We need the cross shaft that drives a telescope's focuser from a knob at each end. Datum: its axis, at mid-length.

It lies in an open half-round bed of 3.05 mm radius, reaching 30 mm each way, with a gap 10.4 mm wide and 13 mm long in the middle. A leaf spring presses it in with 12 N. When the leaf gives way, two saddles on the cover hold the shaft in after 0.1 mm; they stand 17.2 to 20.2 mm from the middle, one on each side. A nylon rack, module 0.8, 20°, 9 mm wide, runs across the gap with its pitch line 5.04 mm from the axis.

Each knob has a socket 8.5 mm deep whose floor is 39 mm from the middle. The socket is 6.02 mm across, with a flat 2.41 mm from the axis. An M3 x 8 screw passes through 2 mm of knob into the shaft's end.

Expect 1 N m when someone forces a knob against a stop, and damp evenings. 50,000 a year.

Teeth and shaft are one piece, so no pinion can slip under 1 N m. That torque also pushes the shaft off the rack, with 1000 / 4.8 × tan 20° = 76 N. The leaf's 12 N can't hold that, so the plain journals bear on the saddles, which keep the teeth in mesh. Brass C360 turns and hobs quickly, and 5 µm of nickel keeps it from tarnishing.

The pitch line at 5.04 mm suits 12 teeth: their pitch radius is 4.8 mm, and a profile shift of 0.3 modules adds 0.24 mm. That shift also avoids the undercut that weakens a 12-tooth pinion, whose limit is about (17 − 12) / 17 = 0.29. The teeth are 10 mm wide, which covers the 9 mm rack and fits the gap. Their tips are 11.7 mm across, inside its 13 mm.

The journals are 6 mm, and the shaft is 78 mm long to meet both socket floors. Each end has a milled flat 8.5 mm long, 2.4 mm from the axis, to carry the torque. The M3 hole is threaded 7.5 mm deep for the 6 mm of screw that enters, and 0.9 mm of metal remains under the flat.

The model, in FreeCAD:

```python
"""Pinion shaft."""

import FreeCAD as App
import Part
from FreeCAD import Vector
from math import atan2, cos, pi, radians, sin, sqrt, tan

MODULE = 0.8
TEETH = 12
SHIFT = 0.3
PINION_W = 10
PITCH_R = MODULE * TEETH / 2
SHAFT_D = 6
SHAFT_HALF = 39
SHAFT_FLAT, FLAT_L, SHAFT_TAP, SHAFT_DRILL = 2.4, 8.5, 7.5, 9.5

base, root, tip = PITCH_R * cos(radians(20)), PITCH_R - (1.25 - SHIFT) * MODULE, PITCH_R + (1 + SHIFT) * MODULE
middle = (base + tip) / 2


def involute(r):
    return sqrt((r / base) ** 2 - 1) - atan2(sqrt(r**2 - base**2), base)


def half(r):
    """Half the angle that a tooth spans at radius r."""
    return (pi / 2 + 2 * SHIFT * tan(radians(20))) / TEETH + involute(PITCH_R) - involute(max(r, base))


def polar(r, angle):
    return Vector(r * cos(angle), r * sin(angle), -PINION_W / 2)


edges = []
for i in range(TEETH):
    a = 2 * pi * i / TEETH
    root_1, root_2 = polar(root, a - half(root)), polar(root, a + half(root))
    base_1, base_2 = polar(base, a - half(base)), polar(base, a + half(base))
    tip_1, tip_2 = polar(tip, a - half(tip)), polar(tip, a + half(tip))
    next_root = polar(root, a + 2 * pi / TEETH - half(root))
    edges += [
        Part.LineSegment(root_1, base_1).toShape(),
        Part.Arc(base_1, polar(middle, a - half(middle)), tip_1).toShape(),
        Part.LineSegment(tip_1, tip_2).toShape(),
        Part.Arc(tip_2, polar(middle, a + half(middle)), base_2).toShape(),
        Part.LineSegment(base_2, root_2).toShape(),
        Part.Arc(root_2, polar(root, a + pi / TEETH), next_root).toShape(),
    ]
pinion = Part.Face(Part.Wire(edges)).extrude(Vector(0, 0, PINION_W))

shaft = Part.makeCylinder(SHAFT_D / 2, 2 * SHAFT_HALF, Vector(0, 0, -SHAFT_HALF))
rims = [e for e in shaft.Edges if isinstance(e.Curve, Part.Circle)]
shaft = shaft.makeChamfer(0.3, rims).fuse(pinion)

# flat and tapped centre hole at each end
flat = Part.makeBox(
    SHAFT_D - SHAFT_FLAT, 2 * SHAFT_D, FLAT_L, Vector(SHAFT_FLAT, -SHAFT_D, SHAFT_HALF - FLAT_L)
)
tap = Part.makeCylinder(1.5, SHAFT_TAP, Vector(0, 0, SHAFT_HALF - SHAFT_TAP))
drill = Part.makeCylinder(1.25, SHAFT_DRILL, Vector(0, 0, SHAFT_HALF - SHAFT_DRILL))
drill_point = Part.makeCone(0, 1.25, 0.75, Vector(0, 0, SHAFT_HALF - SHAFT_DRILL - 0.75))
for tool in (flat, tap, drill, drill_point):
    shaft = shaft.cut(tool).cut(tool.mirror(Vector(0, 0, 0), Vector(0, 0, 1)))

result = shaft
Part.show(result)
```
